The drive wheel of a garden robot needs a cover for its axle nut, one that comes off without a screwdriver slot in view.

Datum: wheel axis, heights outward from the tyre's middle.

- The rim's flat face lies at 21.5 mm. In it is a round recess of 26 mm radius with its floor at 4 mm. The floor is 3.5 mm thick.
- Two slots through that floor, opposite each other: 3 mm radially by 8.5 mm, centred 21.6 mm from the axis.
- The axle's end stands at 17 mm, inside a radius of 9 mm with its nut and washer.
- Spokes begin 40.5 mm from the axis.
- Nothing may stand out past 45 mm, or the mower grows too wide.
- Mud, knocks against kerbs, -20 to 75 °C.
- It has to survive repeated removal.
- 120,000 a year.

The two slots in the recess invite snap hooks, so the cap needs no other fixing. Polypropylene suits hooks that are bent again and again, and one moulding makes cap and hooks together. It has to be an impact copolymer, stabilised against sunlight: the plain homopolymer turns brittle near 0 °C, and kerbs are hit at -20 °C too.

The cap is a blunt cone with a radius of 39 mm, which leaves 1.5 mm to the spokes. It sits on the rim's face at 21.5 mm and ends at 40 mm, well over the axle. Walls are a little over 2 mm.

Two legs, about 8 mm wide, run from the inside of the face down through the slots. That makes them some 36 mm long. Each catches 0.6 mm behind the floor, and a slanted tip leads it in. Nothing reaches the catches once the cap is on, and square ones would lock under a pull until the cap broke. So their holding faces slope at 45°, and a pull bends the legs inward. Plain legs would be too soft for that: bending a 2.85 mm root by 0.6 mm over their length strains it by 1.5 x 2.85 x 0.6 / 36² = 0.2 %, takes 8 x 2.85² x 1300 x 0.002 / (6 x 36) = 0.8 N each, and would let the cap go at some 3 N. A web therefore joins the two legs across the face, 3 mm clear of the axle, and leaves only their last 10 mm free to bend. These are 1.7 mm thick on average, so 0.6 mm strains them by 1.5 x 1.7 x 0.6 / 10² = 1.5 %, which doesn't tire the hooks, and takes 8 x 1.7² x 1300 x 0.015 / (6 x 10) = 7.5 N each. At a friction of 0.3 the cap comes off at 2 x 7.5 x 1.3 / 0.7 = 28 N. The web is 1.4 mm thick at the face, which keeps its sink mark faint.

The cap's edge lies flat on the rim, close to the spokes, where neither finger nor blade gets under it. Two notches in that edge, 3 mm high and about 8 mm wide, take a small wire hook. They lie midway between the legs, where no spoke stands, and can't be seen from the front. Pulled there, the cap tips about its far edge, which halves the force to 14 N. Prying the cap off again has to be tested. Two slides in the mould form the catches.

The model, in CadQuery:

```python
"""Hub cap."""

import math
import cadquery as cq

RIB_DRAFT = math.tan(math.radians(0.6))
SHELL_WALL = 3.5  # thickness of the rim's floor, which the hooks grip
DISH_Z, HUB_Z = 21.5, (-24, 4)
CAP_R = 39
CAP_TOP = 40
CAP_SHOULDER = 29
HOOK_R, HOOK_WIDE = 23, 8


def drafted(plane, wide, root, tip, draft):
    """A long bar across the cap that narrows from its root to its tip."""
    inset = abs(tip - root) * draft
    return (
        cq.Workplane(plane)
        .polyline([(-wide / 2, root), (wide / 2, root), (wide / 2 - inset, tip), (inset - wide / 2, tip)])
        .close()
        .extrude(2 * CAP_R, both=True)
    )


r, catch = HOOK_R, HUB_Z[1] - SHELL_WALL - 0.1
# the web leaves the last 10 of each leg free to bend, and clears the axle's end by 3
web = [(r - 1, catch + 9.4), (r - 1, CAP_TOP - 2), (1 - r, CAP_TOP - 2), (1 - r, catch + 9.4), (11.3 - r, catch + 9.4), (11.5 - r, 20), (r - 11.5, 20), (r - 11.3, catch + 9.4)]
# the catch's holding face slopes at 45 degrees, so that a pull frees it
hook = [(r - 1.5, catch - 3.5), (r - 0.5, catch - 3.5), (r + 0.7, catch - 0.9), (r + 0.7, catch - 0.6), (r, catch + 0.1), (r, catch + 4), (r + 0.8, DISH_Z), (r + 0.95, CAP_TOP - 4.4), (r - 1.9, CAP_TOP - 2.8)]

cap = (
    cq.Workplane("XZ")
    .polyline([(0, CAP_TOP - 0.8), (12, CAP_TOP - 0.8), (13.5, CAP_TOP), (18.5, CAP_TOP), (20.5, CAP_TOP - 0.8), (CAP_R - 0.3, CAP_SHOULDER), (CAP_R, DISH_Z),
               (CAP_R - 2.2, DISH_Z), (CAP_R - 2.5, CAP_SHOULDER - 1.3), (19.4, CAP_TOP - 2.8), (0, CAP_TOP - 3)])
    .close()
    .revolve(360, (0, 0, 0), (0, 1, 0))
)
cap = cap.cut(drafted("XZ", 9, DISH_Z - 1, DISH_Z + 3, 0.14))  # notches for the hook that pulls the cap off

leg = (
    cq.Workplane("XZ")
    .polyline(hook)
    .close()
    .extrude(HOOK_WIDE, both=True)
    .intersect(drafted("YZ", HOOK_WIDE + 0.7, CAP_TOP, catch - 4, RIB_DRAFT))
)
cap = cap.union(leg).union(leg.rotate((0, 0, 0), (0, 0, 1), 180))  # snap hooks

# web from leg to leg
cap = cap.union(
    cq.Workplane("XZ")
    .polyline(web)
    .close()
    .extrude(HOOK_WIDE, both=True)
    .edges("|Y")
    .edges(">>Z[1]")
    .fillet(2)
    .intersect(drafted("YZ", 1.5, CAP_TOP, catch - 4, RIB_DRAFT))
)

result = cap
```
